This is the fixed inner part of a spraying drone's folding arm. Distances run inboard from the fold's face. At 27 to 60 mm it enters a round socket of 40.3 mm bore, which has 4.5 mm holes above and below at 46 mm. At 186 to 226 mm it lies in a channel 44.3 mm wide, between plates 40 mm apart, with M4 threads through both cheeks at 194 and 218 mm. The rotor pulls up with 185 N, 339 mm outboard of the face, and turns at 37 to 48 Hz, so sideways stiffness matters. A 20 x 10 mm plug with hose and leads must pass right through. The maker can't lay up carbon fibre; 1,200 are needed a year.

The stub has to change from a box to a round and stay hollow throughout. A tube can't do that without a joint, and carbon lay-up is ruled out, so it is investment-cast in A356.

The root is 44 × 40 mm and fills channel and plates. From 166 mm it tapers to a 40 mm round at 62 mm. The hollow narrows toward the fold, from 34 × 36 to 33 mm round, so the wax's core draws out at the root. The plug passes easily.

Cast straight to finished size, the ends aren't sure to fit: 40 mm comes out within about ±0.3 mm, which can use up all the glue room in socket and channel and force the plates 0.3 mm apart. So the wax has 0.5 mm more on each outer face there; the round end is then turned to 40 mm, and the root milled from 160 mm inward to 44 × 40 mm, neither any larger. The program below builds both: `casting`, with this 0.5 mm, for the wax's die, and `result`, the stub with its ends machined. `result` still draws the root's sides with the casting's lean of 1 degree; they are milled upright, 44 mm apart, which fits the channel as well.

At the root the side walls are 5 mm thick and the top and bottom 2 mm, which puts the metal where it resists sideways bending. The weakest section is at 46 mm, where M4 holes are tapped above and below: 185 × 0.385 = 71 N·m gives about 25 MPa.

Those holes and four plain 4.2 mm ones in the root's sides take short screws beside the epoxy. None crosses the bore, but the M4 × 6 screws at 46 mm, whose heads sit 22 mm from the axis, end 0.5 mm inside it: 22 − 6 = 16 mm, against a radius of 16.5 mm. A 0.8 mm washer under each of these heads keeps the tips clear of hose and leads.

The part in FreeCAD (millimetres):

```python
"""Arm stub. The fold's face is x = 0 and x runs outboard, so the part lies at negative x; z is up."""

import math
import FreeCAD as App
import Part
from FreeCAD import Vector

BOTH = (1, -1)
M4 = 4
FRAME_H = 40
BLOCK_MOUTH = 186
BLOCK_L = 45
BLOCK_WEB = 5
STUB_W, STUB_CORNER, STUB_SQUARE = 44, 5, 166
STUB_CORE, STUB_BORE = (34, 36, 4), 33  # thick side walls keep the arms' sideways modes above the rotors' speed with an empty tank
STUB_ROOT = BLOCK_MOUTH + BLOCK_L - BLOCK_WEB
ROOT_BOLTS, ROOT_PIN_HOLE = (BLOCK_MOUTH + 8, BLOCK_MOUTH + 32), 4.2  # tapped in both cheeks, their tips pin the stub's walls beside the epoxy and leave its bore clear
TUBE_D = 40
FIT_L = 60
FIT_FLOOR = 27
FIT_BOLT = 46


def rod(d, at, way, length):
    return Part.makeCylinder(d / 2, length, Vector(*at), Vector(*way))


def bores(holes):
    """The room that holes take. A hole is (mouth, direction, diameter, depth)."""
    return [rod(d, at, way, depth) for at, way, d, depth in holes]


LEFT = (-1, 0, 0)


def stub_ring(u, w, h, corner=None):
    """A section of the stub: a box whose sides lean 1 degree from the parting, or a circle in as many edges."""
    if corner:
        y, z = w / 2 - (h / 2 - corner) * math.tan(math.radians(1)), h / 2
        quarter = [(w / 2, 0), None, (y, z - corner), (y - corner * (1 - math.sqrt(0.5)), z - corner * (1 - math.sqrt(0.5))), (y - corner, z)]
    else:
        quarter = [(w / 2 * math.cos(math.radians(a)), w / 2 * math.sin(math.radians(a))) for a in (0, 6, 12, 45, 78)]
    mirrored = lambda points, a, b: [p and (a * p[0], b * p[1]) for p in points]
    upper = quarter + [None if corner else (0, h / 2)] + mirrored(quarter[::-1], -1, 1)
    points = [p and Vector(-u, *p) for p in upper + mirrored(upper[-2::-1], 1, -1)]
    return Part.Wire([Part.Arc(a, m, b).toShape() if m else Part.LineSegment(a, b).toShape() for a, m, b in zip(points[::2], points[1::2], points[2::2])])


def stub_form():
    box = (STUB_W, FRAME_H, STUB_CORNER)
    body = Part.makeLoft([stub_ring(STUB_ROOT, *box), stub_ring(STUB_SQUARE, *box), stub_ring(FIT_L + 2, TUBE_D, TUBE_D)], True, True)
    return body.fuse(rod(TUBE_D, (-FIT_FLOOR, 0, 0), LEFT, FIT_L + 2 - FIT_FLOOR)).removeSplitter()


def stub_core():
    """The hollow, which narrows toward the fold."""
    core = Part.makeLoft([stub_ring(STUB_ROOT, *STUB_CORE), stub_ring(STUB_SQUARE, *STUB_CORE), stub_ring(FIT_L + 2, STUB_BORE, STUB_BORE)], True, True)
    return core.fuse(rod(STUB_BORE, (-FIT_FLOOR, 0, 0), LEFT, FIT_L + 2 - FIT_FLOOR)).removeSplitter()


def top_and_bottom(u, high, *hole):
    """Two holes that face each other across the arm, for short screws that leave its bore clear once a 0.8 mm washer lies under each head."""
    return [((u, 0, s * high / 2), (0, 0, -s), *hole) for s in BOTH]


STUB_HOLES = [((-u, s * STUB_W / 2, 0), (0, -s, 0), ROOT_PIN_HOLE, (STUB_W - STUB_CORE[0]) / 2 + 0.5) for u in ROOT_BOLTS for s in BOTH] + top_and_bottom(-FIT_BOLT, TUBE_D, M4, 4)

# the finished part, its ends machined and its holes drilled
stub = stub_form().cut(stub_core())
stub = stub.cut(bores(STUB_HOLES))

result = stub
Part.show(result)
```
